One motor of a quadcopter stands on the end of this arm and lifts with up to 22 N. From the craft's centre (x outward, y to the nose, mm) the motor's axis is at (121, 109). Its foot takes four M3 screws from below on a 19 mm circle, its shaft's end screw, 5.7 mm across, hangs 1.2 mm below the foot, and its bell is 33 mm across. The root lies between two flat plates, with M3 screws at (8, 21.5), (15, 21.5) and (15.25, 10.25), and meets the opposite arm at x = 0. The plates let go of it 132 mm from the motor. A brace passes underneath, with M3 screws at (91.5, 76.9) and (85.9, 72.6). Crashes on hard ground are normal, and the arm is a spare part. The product takes 6,000 a year, half of them turned over for the left side.

Stiffness decides the material. A shank 10 × 6 mm in aluminium 7075-T6 carries 22 × 132 / 60 = 48 MPa, against a lasting strength near 160, and the motor rises 1.3 mm. A plastic laminate of the same size would let it rise ten times as far.

The arm is flat and has only through holes, so it is routed from 6 mm plate, and the same piece turned over serves the left side. It is tumbled to take off sharp edges and anodised.

The brace's two screws sit in an ear beside the shank, so their holes take nothing from the loaded section. The pad has an 8 mm opening for the shaft's end screw. Beyond the motor a toe with a triangular window reaches 21.5 mm from the axis, 5 mm past the bell, and meets an obstacle before the bell does. The root widens to take its three screws and ends 0.05 mm short of the centre line.

CAD program (CadQuery, mm):

```python
"""Front arm."""

import math
import cadquery as cq

M3_HOLE = 3.2
ARM_T = 6
MOTOR_X, MOTOR_Y = 121, 109
FRONT, REAR = 1, -1
ARM_ANGLE = {FRONT: 37.5, REAR: -40}
ARM_W = 10
ARM_GAP = 0.05  # between an arm's root and the centre line: left and right arm butt there
FRONT_HEEL = 5.5  # the front arms' roots reach back past the stack screws
LUG_STATION = {FRONT: 46.5, REAR: 49}  # from the motor to the middle of the brace's two screws
LUG_OFFSET, LUG_PITCH, LUG_RIM = 7.5, 7, 4
FRONT_POST = (8, 21.5)
ARM_BOLT = (15, 21.5)
MOTOR_BOLT_CIRCLE, MOTOR_OPENING = 19, 8  # standard 19 mm motor foot
STACK_Y = -5
STACK_PITCH = 30.5


def outline(corners):
    """A closed wire through corners (x, y, radius), anticlockwise."""
    points = [cq.Vector(x, y) for x, y, _ in corners]
    wire = cq.Workplane("XY")
    for i, (_, _, r) in enumerate(corners):
        corner = points[i]
        back = (points[i - 1] - corner).normalized()
        ahead = (points[(i + 1) % len(points)] - corner).normalized()
        half = back.getAngle(ahead) / 2
        reach = r / math.tan(half)
        start, end = corner + back * reach, corner + ahead * reach
        middle = corner + (back + ahead).normalized() * (r / math.sin(half) - r)
        wire = wire.lineTo(start.x, start.y) if i else wire.moveTo(start.x, start.y)
        wire = wire.threePointArc((middle.x, middle.y), (end.x, end.y))
    return wire.close()


def pairs(*places):
    return [(side * x, y) for x, y in places for side in (1, -1)]


def square(pitch, y=0):
    return pairs((pitch / 2, y + pitch / 2), (pitch / 2, y - pitch / 2))


def on_arm(end, station, offset=0, side=1):
    """The place that lies station from the motor along an arm, and offset from its axis toward the brace."""
    a = math.radians(abs(ARM_ANGLE[end]))
    return side * (MOTOR_X - station * math.cos(a) + offset * math.sin(a)), end * (MOTOR_Y - station * math.sin(a) - offset * math.cos(a))


def in_arm(end, x, y):
    """A place of the frame's plan as the right arm has it: origin at the motor, +x outward."""
    a = math.radians(ARM_ANGLE[end])
    dx, dy = x - MOTOR_X, y - end * MOTOR_Y
    return dx * math.cos(a) + dy * math.sin(a), dy * math.cos(a) - dx * math.sin(a)


def arm_edge(end, x, offset):
    """Where the line offset from the right arm's axis crosses x."""
    a = math.radians(abs(ARM_ANGLE[end]))
    return on_arm(end, (MOTOR_X + offset * math.sin(a) - x) / math.cos(a), offset)


def lug_holes(end, side=1):
    return [on_arm(end, LUG_STATION[end] + k * LUG_PITCH / 2, LUG_OFFSET, side) for k in (-1, 1)]


STACK_HOLES = square(STACK_PITCH, STACK_Y)
STACK_FRONT = STACK_HOLES[0]
MOTOR_HOLES = square(MOTOR_BOLT_CIRCLE / math.sqrt(2))


def arm(end, root, bolts):
    """root: the corners between the shank's edges, from the outer edge round to the brace's side."""
    edge, lug, half = ARM_W / 2, LUG_STATION[end], LUG_PITCH / 2
    pad = [(-21, edge, 10), (-10.5, 11, 4), (-3.5, 11.5, 2), (0, 10, 2.5), (3.5, 11.5, 2), (10.5, 10.5, 4), (12.5, 6.5, 3), (21.5, 2.5, 2.5)]
    ear = [(-lug - half - 8, edge, 4), (-lug - half - 3, LUG_OFFSET + LUG_RIM, 3.5), (-lug + half + 3, LUG_OFFSET + LUG_RIM, 3.5), (-lug + half + 9, edge, 4)]
    corners = [(x, -end * y, r) for x, y, r in ear + pad] + [(x, end * y, r) for x, y, r in reversed(pad)] + [(*in_arm(end, x, y), r) for x, y, r in root]
    window = outline([(11.5, -4.5, 1.6), (21, 0, 1.6), (11.5, 4.5, 1.6)]).extrude(ARM_T)  # window in the skid
    return (
        outline(corners[::end])
        .extrude(ARM_T)
        .cut(window)
        .faces(">Z")
        .workplane(origin=(0, 0, 0))
        .hole(MOTOR_OPENING)
        .pushPoints(MOTOR_HOLES + [in_arm(end, *p) for p in lug_holes(end) + bolts])
        .hole(M3_HOLE)
    )


root = [(*arm_edge(FRONT, 7, -ARM_W / 2), 4), (ARM_GAP, 27.8, 1), (ARM_GAP, FRONT_HEEL, 1), (19.5, FRONT_HEEL, 4.5), (*arm_edge(FRONT, 19.5, ARM_W / 2), 3)]

result = arm(FRONT, root, [FRONT_POST, ARM_BOLT, STACK_FRONT])
```
